A gripper has to hang in front of an air slide, higher than the slide's own front plate reaches. Design what joins them; 60 a year.

Datum: the middle of the front plate, which is 148 mm wide and 50 mm high. It has M8 threads at ±64 and ±15 mm and two 8 mm dowels at ±40.5 mm, 15 mm down, standing 19 mm proud. A loose coupling flange lies in a 25 mm recess 9 mm above the datum, and your part must keep it in.

The gripper's flat back lies against your front face. It is 58 mm wide up to 57 mm above the datum and 147 mm wide beyond. Two M8 screws come through it at ±36.5 mm, 85 mm up, reaching 15 mm past its back. It has holes 8 mm deep for 6 mm dowels at ±36.5 mm, 63 mm up.

Worst load: 640 N rearward, 180 mm up. A bar passes overhead, so stay below 150 mm. Keep it light.

A flat plate of aluminium 6061, 20 mm thick, does it: milled from the front, then faced to thickness. The thickness takes the 19 mm dowels, the 15 mm of M8 thread and sunk screw heads.

The foot matches the slide's plate, 148 x 50 mm, and covers the coupling's recess. Above it the sides slope in to a neck 92 mm wide that rises to 104 mm. The neck leaves 9.5 mm from the centres of the gripper's screws to the edge, which is 5.5 mm of metal beside the thread.

At the neck's foot, 35 mm up, the load's moment is 640 × 0.145 = 93 N m. The section gives 92 × 20² / 6 = 6,130 mm³, so the stress is 15 MPa. A 9 mm radius eases each inner corner.

One 8 mm dowel has a reamed hole and the other a slot pointing at it, so a small error in their distance doesn't matter. The 6 mm dowels are pressed in 9 mm deep.

The part in OpenSCAD (millimetres):

```openscad
// Adapter plate. The origin is on its front face, 20 mm in front of the datum; z points up and y back to the slide.

$fn = 96;
eps = 0.01;

SIDES = [-1, 1];

DRILL_POINT = 140;
REAM_STOCK = 0.2;
REAM_RUN_OUT = 1;
LEAD_IN = 0.5;
DOWEL_SLOT_RUN = 1;  // along the line of the two dowels
DOWEL_SLOT_PLAY = 0.02;  // across it
EDGE_R = 1.5;

BODY_H = 84;
MOUNT_X = 36.5;
MOUNT_Z = 28;
MOUNT_THREAD = 8;
MOUNT_DOWEL_D = 6;
MOUNT_DOWEL_PRESS = 0.02;
MOUNT_DOWEL_Z = 6;
MOUNT_DOWEL_DEPTH = 9;
SLIDE_W = 148;
SLIDE_H = 50;
SLIDE_Z = 27;
ADAPTER_T = 20;
ADAPTER_SLOPE = 20;
ADAPTER_NECK_W = 92;
ADAPTER_TOP = 104;
PLATE_SCREW_XZ = [for (sx = SIDES, sz = SIDES) [sx * 64, sz * 15]];
PLATE_SCREW_HOLE = 9;
PLATE_SCREW_COUNTERBORE = [14.5, 9];  // diameter, depth
PLATE_DOWEL_XZ = [for (s = SIDES) [s * 40.5, -15]];  // the slot is at -x, the hole at +x
PLATE_DOWEL_D = 8;
ADAPTER_HEAD_Z = BODY_H - SLIDE_Z;
THROUGH = ADAPTER_T + eps;

ADAPTER_SHOULDER = SLIDE_H / 2 + (SLIDE_W - ADAPTER_NECK_W) / 2 * tan(ADAPTER_SLOPE);
ADAPTER_OUTLINE = mirrored([
    [SLIDE_W / 2, -SLIDE_H / 2, EDGE_R],
    [SLIDE_W / 2, SLIDE_H / 2, EDGE_R],
    [ADAPTER_NECK_W / 2, ADAPTER_SHOULDER, 9],
    [ADAPTER_NECK_W / 2, ADAPTER_TOP, 6]
]);


// The whole outline from its half at +u.
function mirrored(half) = concat(half, [for (i = [len(half) - 1 : -1 : 0]) [-half[i][0], half[i][1], half[i][2]]]);

function unit(v) = v / norm(v);
function xy(c) = [c[0], c[1]];

// The arc of radius r that rounds corner p between its neighbours a and b.
function corner_arc(a, p, b, r) =
    let (
        u = unit(a - p),
        v = unit(b - p),
        half = acos(u * v) / 2,
        centre = p + unit(u + v) * r / sin(half),
        start = p + u * r / tan(half) - centre,
        from = atan2(start[1], start[0]),
        sweep = sign(v[0] * u[1] - v[1] * u[0]) * (180 - 2 * half),
        n = ceil($fn * abs(sweep) / 360)
    )
    [for (i = [0 : n]) centre + r * [cos(from + sweep * i / n), sin(from + sweep * i / n)]];

// A face from corners [u, v, radius].
module outline(corners) {
    n = len(corners);
    polygon([
        for (i = [0 : n - 1])
            each corner_arc(xy(corners[(i + n - 1) % n]), xy(corners[i]), xy(corners[(i + 1) % n]), corners[i][2])
    ]);
}

// Children at each [x, z] of the front face, with their z out of it.
module on_front(places) {
    for (p = places)
        translate([p[0], 0, p[1]])
            rotate([90, 0, 0])
                children();
}

function point_length(d) = d / 2 / tan(DRILL_POINT / 2);

module drilling(d, depth, pointed = false) {
    rotate_extrude()
        polygon([
            [0, eps],
            [d / 2, eps],
            [d / 2, -depth],
            [0, -depth - (pointed ? point_length(d) : 0)]
        ]);
}

module lead_in(d) {
    translate([0, 0, -2 * LEAD_IN])
        cylinder(h = 2 * LEAD_IN + eps, r1 = d / 2 - LEAD_IN, r2 = d / 2 + LEAD_IN + eps);
}

module screw_hole() {
    drilling(PLATE_SCREW_HOLE, THROUGH);
    drilling(PLATE_SCREW_COUNTERBORE[0], PLATE_SCREW_COUNTERBORE[1]);
}

module through_dowel_hole(d) {
    drilling(d, THROUGH);
    lead_in(d);
}

module blind_dowel_hole(d, depth) {
    drilling(round((d - REAM_STOCK) * 10) / 10, depth + REAM_RUN_OUT, pointed = true);
    drilling(d, depth);
    lead_in(d);
}

// The slot that takes the second dowel of a pair. It points at the first, so their distance needn't agree.
module dowel_slot(width) {
    hull()
        for (s = SIDES)
            translate([s * DOWEL_SLOT_RUN / 2, 0, 0])
                drilling(width, THROUGH);
    hull()
        for (s = SIDES)
            translate([s * DOWEL_SLOT_RUN / 2, 0, 0])
                lead_in(width);
}


difference() {
    translate([0, ADAPTER_T, 0])
        rotate([90, 0, 0])
            linear_extrude(ADAPTER_T)
                outline(ADAPTER_OUTLINE);

    on_front(PLATE_SCREW_XZ)
        screw_hole();

    on_front([PLATE_DOWEL_XZ[1]])
        through_dowel_hole(PLATE_DOWEL_D);

    on_front([for (s = SIDES) [s * MOUNT_X, ADAPTER_HEAD_Z + MOUNT_DOWEL_Z]])
        blind_dowel_hole(MOUNT_DOWEL_D - MOUNT_DOWEL_PRESS, MOUNT_DOWEL_DEPTH);

    on_front([for (s = SIDES) [s * MOUNT_X, ADAPTER_HEAD_Z + MOUNT_Z]])
        drilling(MOUNT_THREAD, THROUGH);

    on_front([PLATE_DOWEL_XZ[0]])
        dowel_slot(PLATE_DOWEL_D + DOWEL_SLOT_PLAY);
}
```
